A 20 g rod aerial, 13 mm in diameter and 181 mm long, hangs under a drone's 16 mm arm tube, parallel to it and with its axis 24 mm below the tube's. A spacer must keep that distance and stop the rod rocking in the rotors' wash, while two 4.4 mm cable ties round both rod and tube provide the clamping force. It lives in spray and vibration, the tube may not be drilled, and 100 are needed a year.

The ties pull and the spacer only has to push back, so a small printed block of PA12 is enough. Its top is hollowed to the tube's 16 mm and its underside to the rod's 13 mm, which centres both without a screw or a hole. Between them 9.5 mm of plastic sets the spacing.

The block is 47 mm long, about a quarter of the rod. That leaves room for a tie near each end, and the distance between the ties resists rocking. It is only 11 mm wide, narrower than either round, so the ties run straight from tube to rod and put their whole pull into clamping. Glue on the upper hollow keeps the saddle in place when the aerial is changed.

The part in CadQuery (millimetres):

```python
"""Aerial saddle."""

import cadquery as cq

ARM_Z = 26
ARM_D = 16
AERIAL_D = 13
AERIAL_Z = 2
SADDLE_FROM, SADDLE_TO = 259, 306

LENGTH = SADDLE_TO - SADDLE_FROM
BOTTOM, TOP = AERIAL_Z - ARM_Z + 2, -6

saddle = (
    cq.Workplane("XY", origin=(0, 0, BOTTOM))
    .box(LENGTH, 11, TOP - BOTTOM, centered=(False, True, False))
)

# sketches in y and z, along x
bores = (
    cq.Workplane("YZ")
    .circle(ARM_D / 2)
    .extrude(LENGTH)
    .moveTo(0, AERIAL_Z - ARM_Z)
    .circle(AERIAL_D / 2)
    .extrude(LENGTH)
)

result = saddle.cut(bores)
```
